A robot's battery of 17 kg slides out of its box like a drawer, and a gardener in gloves pulls it by this part, which sits on the drawer's front plate. The plate is 4.76 mm thick and has two 4.5 mm holes, one 80 mm above the other, reached from behind before the battery is fitted. The plate also closes the battery's box against water, and both holes open into that box. Allow for a pull of 200 N straight outward, rain and mud, and 25 pieces a year.

A bow bent from round stainless rod needs no coating and has no edges. At 25 a year it takes only a bending tool and a drilling jig.

The legs stand 80 apart, as the holes do. With 7.94 mm rod that leaves 72 between them for the fingers. The grip's centre line is 36 from the plate, so 32 remain clear behind it for a glove. The bends have a radius of 14 on the centre line.

A pull of 200 N at the middle gives at most 200 × 80 / 4 = 4 N m. At a section modulus of 49 mm³ that is 81 MPa, well below the yield of 304.

Each end is tapped M4, 9 deep. An M4 × 12 screw reaches 7.2 beyond the plate, so it clamps before it bottoms. It must be a sealing screw, with an O-ring under its head, or rain would creep through the hole to the battery. Nothing but the smooth bow shows in front.

CAD program (FreeCAD, mm):

```python
"""Cover handle. z = 0 is the plate's front, +z points outward, and x runs up the plate."""

from math import radians, sqrt, tan

import FreeCAD as App
import Part
from FreeCAD import Vector

SIDES = (-1, 1)  # lower, upper leg
PITCH = {3: 0.5, 4: 0.7, 5: 0.8, 6: 1, 8: 1.25, 10: 1.5, 12: 1.75}
HANDLE_L = 80
HANDLE_H = 36
HANDLE_ROD = 7.938
HANDLE_R = 14
HANDLE_TAP = (4, 9, 12)  # thread, its depth, the drill's depth


def pair(span):
    return [Vector(s * span / 2, 0, 0) for s in SIDES]


def tapped(d, thread, drilled, at):
    """Blind tapped hole from a point up, with its core hole and drill point."""
    core = d - PITCH[d]
    return Part.makeCylinder(d / 2, thread, at).fuse(blind(core, drilled, at))


def blind(d, depth, at):
    """Drilled hole from a point up, ending in a 140 degree point."""
    point = d / 2 * tan(radians(20))
    hole = Part.makeCylinder(d / 2, depth, at)
    return hole.fuse(Part.makeCone(d / 2, 0, point, at + Vector(0, 0, depth)))


x = HANDLE_L / 2
bend_x = x - HANDLE_R
bend_z = HANDLE_H - HANDLE_R
mid = HANDLE_R / sqrt(2)

path = Part.Wire([
    Part.LineSegment(Vector(-x, 0, 0), Vector(-x, 0, bend_z)).toShape(),
    Part.Arc(
        Vector(-x, 0, bend_z),
        Vector(-bend_x - mid, 0, bend_z + mid),
        Vector(-bend_x, 0, HANDLE_H),
    ).toShape(),
    Part.LineSegment(Vector(-bend_x, 0, HANDLE_H), Vector(bend_x, 0, HANDLE_H)).toShape(),
    Part.Arc(
        Vector(bend_x, 0, HANDLE_H),
        Vector(bend_x + mid, 0, bend_z + mid),
        Vector(x, 0, bend_z),
    ).toShape(),
    Part.LineSegment(Vector(x, 0, bend_z), Vector(x, 0, 0)).toShape(),
])
outline = Part.Wire([Part.makeCircle(HANDLE_ROD / 2, Vector(-x, 0, 0))])
handle = path.makePipeShell([outline], True, False)
for at in pair(HANDLE_L):
    handle = handle.cut(tapped(*HANDLE_TAP, at))

result = handle.removeSplitter()
Part.show(result)
```
